- Job: hold 30 litres of diesel in a machine that works on 45° slopes.
- Datum: the middle of the machine's tilt pivot; x right, y forward, z up.
- Room: x 88 to 289 (body wall), y 200 to 560, z −35 (floor) to 536. Only the filler may stand higher.
- Filler: at x 135, y 280, through a 48 mm hole in the cover at z 582. Its cap has an M33 × 2 thread, 14 mm long, and seals at z 625. The cap also vents the tank, through a roll-over valve.
- Level sender, which also carries the fuel pick-up and return: in a rubber bush, needing a 25 mm hole in the top at x 225, y 495.
- Held by two steel straps, 30 × 2 mm, at y 345 and 435. Each runs from the floor up the side away from the body wall, over the top, and is screwed to the wall above.
- Vibration, diesel, frost and summer heat.
- 60 a year; a costly mould is out of reach.

At 60 a year a blow mould wouldn't pay, and a welded steel tank can rust. Rotational moulding in HDPE needs only a simple mould and gives a seamless tank.

- **Size:** 197 × 330 × 565 mm outside. With 5 mm walls it holds about 33 litres to the brim.
- **Corners:** rounded 18 mm outside, so the powder melts on evenly there and doesn't bridge or leave voids.
- **Strap beds:** grooves 4 mm deep run over the top and down both sides. They stop the tank from creeping forward or back and stiffen the tall flat walls, also on the side at the body wall, where no strap runs.
- **Neck:** moulded on, 40 mm across, up to z 625. It passes the cover with 4 mm all round. The thread is cut afterwards, 18 mm deep, to take the cap's 14 mm.
- **Sender hole:** drilled 25 mm in the flat top, between the front strap and the front wall.

CAD program (CadQuery, mm):

```python
"""Fuel tank."""

import math
import cadquery as cq

BODY_IN = 289
FLOOR_Z = -35
FILLER_AT = (135, 280)
FUEL_X, FUEL_Y, FUEL_TOP, FUEL_WALL, NECK_D, NECK_TOP, SENDER_AT = 92, (225, 555), 530, 5, 40, 625, (225, 495)
CAP_D, CAP_PITCH, NECK_THREAD = 33, 2, 18  # M33 x 2
STRAP_Y = (345, 435)
STRAP_W = 30
STRAP_SINK = 4


def both_sides(half):
    """The corners of a symmetric outline, from its right half."""
    return half + [(-x, y) for x, y in reversed(half)]


def drill(at, d, depth):
    """A round cutter from a point downwards."""
    return cq.Workplane("XY", origin=at).circle(d / 2).extrude(-depth)


def tank_room(wall=0):
    """The fuel tank's outside, or the room in it."""
    neck, lip = NECK_D / 2 - wall, FUEL_TOP - wall
    slope = math.tan(math.radians(30))
    wide, flank = STRAP_W / 2 + 1 + wall * slope, STRAP_SINK * slope
    tank = (
        cq.Workplane("XY", origin=(FUEL_X + wall, FUEL_Y[0] + wall, FLOOR_Z + wall))
        .box(BODY_IN - FUEL_X - 2 * wall, FUEL_Y[1] - FUEL_Y[0] - 2 * wall, lip - FLOOR_Z - wall, centered=False)
        .edges()
        .fillet(18 - wall)
    )

    # beds for the straps, which also stiffen the sides
    corners = both_sides([(wide, -STRAP_SINK), (wide + flank, 0), (wide + 10, 0), (wide + 10, 1)])
    shoulder = wide + flank + 1
    bed = (
        cq.Sketch()
        .polygon(corners + corners[:1])
        .vertices(cq.selectors.BoxSelector((-shoulder, -0.5, -1), (shoulder, 0.5, 1)))
        .fillet(6 - wall)
        .reset()
        .vertices("<Y")
        .fillet(1 + wall)
        .reset()
    )
    for y in STRAP_Y:
        for at, normal in (
            ((FUEL_X, y, lip), (1, 0, 0)),
            ((FUEL_X + wall, y, 0), (0, 0, 1)),
            ((BODY_IN - wall, y, 0), (0, 0, -1)),
        ):
            plane = cq.Plane(origin=at, xDir=(0, 1, 0), normal=normal)
            tank = tank.cut(cq.Workplane(plane).placeSketch(bed).extrude(FUEL_TOP, both=True))

    # filler neck, flared into the top
    flare = 4 + wall
    mid = flare * (1 - math.sqrt(0.5))
    filler = (
        cq.Workplane("XZ", origin=(*FILLER_AT, 0))
        .moveTo(0, lip - 2)
        .lineTo(neck + flare, lip - 2)
        .lineTo(neck + flare, lip)
        .threePointArc((neck + mid, lip + mid), (neck, lip + flare))
        .lineTo(neck, NECK_TOP - wall)
        .lineTo(0, NECK_TOP - wall)
        .close()
        .revolve(360, (0, 0, 0), (0, 1, 0))
    )
    return tank.union(filler)


SENDER_D = 25


def make_fuel_tank():  # 30 litres
    return (
        tank_room()
        .cut(tank_room(FUEL_WALL))
        .cut(drill((*FILLER_AT, NECK_TOP), CAP_D - CAP_PITCH, NECK_THREAD + 3 * CAP_PITCH))
        .cut(drill((*FILLER_AT, NECK_TOP), CAP_D, NECK_THREAD))
        .cut(drill((*SENDER_AT, FUEL_TOP), SENDER_D, 8))
    )


result = make_fuel_tank()
```
